A vending machine's welded cabinet needs members across its width, front and back, at floor and roof level.
- Fits between corner posts 38.1 mm square, whose inner faces are 1,141.4 mm apart; its faces lie flush with theirs.
- Sheet panels are welded to its flat faces.
- Worst place, the front at floor level: a castor pushes up with 1,800 N, 91 mm from the rail's end and 23 mm ahead of its axis.
- Indoors, with wet floors.
- 1,200 a year, one kind for all places.

The castor near the end decides the section. Taking the whole 1,800 N at 91 mm gives 164 N m. A 38.1 mm square tube with a 2 mm wall has a section modulus of 3,180 mm³, so it sees 52 MPa, well under the 235 MPa yield of S235. The castor also twists the rail with 41 N m; a closed tube takes that at about 8 MPa, where an open channel would wind up.

The same square as the posts brings all faces flush, so panels lie flat over the joints. The rail is sawn square to 1,141.4 mm and has no holes, so it fits at floor or roof, front or back, either way round. It is powder-coated with the frame after welding.

The part in CadQuery (millimetres):

```python
"""Cross rail."""

import cadquery as cq

T12 = 1.21
WIDTH = 1220
TUBE, TUBE_WALL, TUBE_R = 38.1, 2, 3  # frame
FRAME_SIDE = WIDTH / 2 - T12
CROSS_L = 2 * (FRAME_SIDE - TUBE)


def box_tube(w, h, length):
    outer = cq.Workplane("XY").rect(w, h).extrude(length).edges("|Z").fillet(TUBE_R)
    inner = (
        cq.Workplane("XY")
        .rect(w - 2 * TUBE_WALL, h - 2 * TUBE_WALL)
        .extrude(length)
        .edges("|Z")
        .fillet(TUBE_R - TUBE_WALL)
    )
    return outer.cut(inner)


rail = box_tube(TUBE, TUBE, CROSS_L)

result = rail
```
